- Front hood of a projection lens: shields the glass from knocks and absorbs stray light.
- Datum: the front face of the focus grip, z = 0, with z forward.
- The grip is 51 mm across, with a female M48×0.75 thread that is free to z = −5.
- The front glass is convex with a radius of 34 mm. Its vertex is at z = 0, and its clear opening of 38 mm lies just behind the free thread.
- The beam spreads up to 15° from the axis and must pass freely.
- Someone may lean on the hood with 200 N sideways.
- Studio use, warm; it is the face that the user sees.
- Make 3,000 a year.

The glass comes level with the grip's front face, so the hood stands 3 mm beyond it and takes the knock first.

A smooth cone would reflect stray light forward. The inside is therefore cut in five steps, opening from 39.2 to 47.5 mm. Each is 1.25 mm long and 0.95 mm high, except the first, which is 0.35 mm high; a small-nosed tool can follow them. The rearmost bore runs up to z = −3.25, 1.75 mm ahead of the clear opening, where the beam has spread by 1.75 × tan 15° = 0.47 mm a side, to 38.9 mm. At 38 mm, like the clear opening, this bore would clip the beam's edge; at 39.2 mm it clears it by 0.13 mm a side. The other bores clear the beam too.

The hood is turned from 6061 tube and anodised black. It is threaded and parted off, then held on its thread for the steps. The M48×0.75 spigot is 4.5 mm long, 0.5 mm less than the free thread, so the hood seats on the grip's face and not on what lies behind. At the thread's relief the wall is still 1.6 mm.

The outside is 50.5 mm, just inside the grip, with a 0.8 mm chamfer at the front. Thread lock holds it.

The model, in CadQuery:

```python
"""Bezel. A stepped hood; it carries no glass."""

import cadquery as cq

# metric fine, with the width of its relief groove
THREAD_D, THREAD_PITCH, THREAD_RELIEF = 48, 0.75, 1.6
EDGE = 0.3
BEZEL_D, BEZEL_L, BEZEL_CHAMFER, CLEAR_D, BEZEL_MOUTH, BAFFLES = 50.5, 3, 0.8, 38, 47.5, 5
BEZEL_SPIGOT = 4.5
REAR_BORE = 39.2  # clears the 15 degree beam, which is 38.9 across at the first step


def boss(d, z0, z1):
    return cq.Workplane("XY", origin=(0, 0, z0)).circle(d / 2).extrude(z1 - z0)


def spigot():
    """An outside thread with its relief at the shoulder and its chamfer at the end."""
    neck_d = THREAD_D - 1.5 * THREAD_PITCH
    thread = boss(THREAD_D, -BEZEL_SPIGOT, -THREAD_RELIEF).faces("<Z").edges().chamfer(0.6 * THREAD_PITCH)
    return thread.union(boss(neck_d, -THREAD_RELIEF, 0))


step_d, step_l = (BEZEL_MOUTH - CLEAR_D) / BAFFLES, (BEZEL_L + BEZEL_SPIGOT) / (BAFFLES + 1)
bezel = (
    boss(BEZEL_D, 0, BEZEL_L)
    .faces(">Z").edges().chamfer(BEZEL_CHAMFER)
    .faces("<Z").edges().chamfer(EDGE)
    .union(spigot())
)
for i in range(BAFFLES + 1):
    bezel = bezel.cut(boss(max(REAR_BORE, CLEAR_D + i * step_d), i * step_l - BEZEL_SPIGOT, BEZEL_L))
bezel = bezel.faces("<Z").edges(cq.selectors.RadiusNthSelector(0)).chamfer(EDGE)

result = bezel
```
